A motor's power lead must not slide when somebody pulls or pushes it with 60 N. Design what grips its jacket inside the outlet.

Datum is the lead's axis, at the back of the rubber grommet that seals it. The jacket is 7 mm in diameter and soft. The grommet has 1.2 mm thick wings, and in front of them is a plastic wall with an 8.8 mm wide doorway. Two plastic ribs begin 0.35 mm behind the datum, 9 mm apart, and take the push. Inside the outlet there is 17 mm of width. The roof is 5.2 mm above the axis and the housing 5.95 mm below it. The grommet can be hollowed out around the jacket for up to 5 mm forward of the datum.

The lead must not turn either. It gets to 90 C there, and the cores inside must not be cut. One per motor, 60,000 a year.

Pull and push need a collar on the jacket that is wider than the doorway and the gap between the ribs. A drawn eyelet gives collar and sleeve in one piece. C260 brass, 0.35 mm thick, draws deeply and stays put once it is crimped. That thickness also just fills the space between grommet and ribs.

The flange is 12.5 mm wide and overlaps each rib by 1.75 mm. Two flats bring its height to 9.8 mm. The upper one lies 0.3 mm under the roof, so the lead can turn by about 5 degrees at most.

The eyelet is 4.2 mm high overall and slides on with 0.1 mm of play. Its waist is then crimped to a 6.4 mm bore over 2 mm, which sinks 0.3 mm a side into the jacket. At 60 N the jacket sees 60 / (π · 6.4 · 2) = 1.5 MPa. The bore widens again at both ends, so no sharp edge bites the jacket. The grip needs a pull test.

CAD program (CadQuery, mm):

```python
"""Power anchor. Its flange lies between the doorway and the stop ribs and takes pull and push; its flat lies under the roof and takes the twist.

The origin is on the lead's axis at the back of the flange, 0.35 mm behind the datum. Z points forward, out through the doorway, and Y to the roof.
"""

import cadquery as cq

POWER_LEAD_D = 7
ANCHOR_T, ANCHOR_H, ANCHOR_R, ANCHOR_PLAY = 0.35, 4.2, 0.5, 0.1
CRIMP_DEPTH, CRIMP_FROM, CRIMP_TO, CRIMP_RAMP = 0.35, 1.5, 3.5, 0.5
POWER_ANCHOR_D = 12.5
POWER_ANCHOR_FLATS = 9.8

crimp = CRIMP_DEPTH
lead_d = POWER_LEAD_D
flange_d = POWER_ANCHOR_D
flats = POWER_ANCHOR_FLATS

r = (lead_d + ANCHOR_PLAY) / 2
waist = [(r, CRIMP_FROM - CRIMP_RAMP), (r - crimp, CRIMP_FROM), (r - crimp, CRIMP_TO), (r, CRIMP_TO + CRIMP_RAMP)]
bore = [(flange_d / 2, 0), (r, 0), *waist, (r, ANCHOR_H)]
skin = [(flange_d / 2, ANCHOR_T), (r + ANCHOR_T, ANCHOR_T), *[(x + ANCHOR_T * r / x, z) for x, z in bore[2:]]]

anchor = (
    cq.Workplane("XZ")
    .polyline(bore + skin[::-1])
    .close()
    .revolve(360, (0, 0, 0), (0, 1, 0))
)

# The bend between flange and sleeve, inside and outside
anchor = anchor.faces("<Z").edges(cq.selectors.RadiusNthSelector(0)).fillet(ANCHOR_R + ANCHOR_T)
anchor = anchor.faces("|Z").faces(">Z[1]").edges(cq.selectors.RadiusNthSelector(0)).fillet(ANCHOR_R)

anchor = anchor.intersect(cq.Workplane("XY").box(2 * flange_d, flats, 3 * ANCHOR_H))

result = anchor
```
